In a benchtop centrifuge the motor stands upright on three rubber mounts, with the rotor on its shaft. The part wanted here joins motor and mounts.
- Motor: 72 mm across, 1.74 kg, on top of the part; rotor and tubes add about 0.6 kg. Four M4 threads in its underside at 25 mm radius, at 45°, 135°, 225° and 315°.
- The motor's fan draws air through holes in that underside, which reach out to 17.5 mm radius.
- Mounts: 15 mm across, below the part, with M4 threads at 55 mm radius, at 0°, 120° and 240°.
- An earth wire with an M4 ring ends on the part and must be reachable from above with the motor fitted.
- Four 12 mm posts stand at (±48, ±48) mm from the motor's axis. The drive sways between them.
- Motor torque: 0.12 N m, from 170 W at 14,000 rpm.
- Yearly need: 4,000.

Everything this part joins lies on two parallel faces, so a flat plate is enough. It is laser-cut from 3 mm mild steel, which needs no tool of its own at 4,000 a year. Zinc plating keeps it from rusting and still conducts to the earth screw.

A 76 mm disc backs the motor, and three arms 18 mm wide reach out to the mounts. A full disc of that reach would run into the posts; the arms stay more than 5 mm clear of them.

Each arm carries 2.34 x 9.81 / 3 = 7.7 N of weight, 19 mm beyond the motor's edge. That bends it with 7.7 x 19 / (18 x 3² / 6) = 5 MPa, so even a tenfold jolt stays far below the 235 MPa yield. Fillets of 4 mm ease the arms into the disc.

The 36 mm centre hole leaves all the air holes open. A fourth, shorter arm holds the earth screw 10 mm outside the motor.

The part in OpenSCAD (millimetres):

```openscad
// Motor plate.

$fn = 180;

function polar(radius, degrees) = [radius * cos(degrees), radius * sin(degrees)];

MOUNTS = [for (a = [0, 120, 240]) polar(55, a)];
PLATE_T = 3;
MOTOR_SCREWS = [for (a = [45, 135, 225, 315]) polar(25, a)];
BOND_SCREW = polar(46, 50);
MOTOR_D = 72;

module arm(end) {
    hull() {
        circle(d = 18);
        translate(end) circle(d = 18);
    }
}

module outline() {
    // 4 mm fillets where the arms meet the disc
    offset(r = -4) offset(delta = 4) {
        circle(r = MOTOR_D / 2 + 2);
        for (p = concat(MOUNTS, [BOND_SCREW])) arm(p);
    }
}

linear_extrude(height = PLATE_T)
    difference() {
        outline();
        circle(r = 18);
        for (p = concat(MOUNTS, MOTOR_SCREWS, [BOND_SCREW]))
            translate(p) circle(r = 2.25);
    }
```
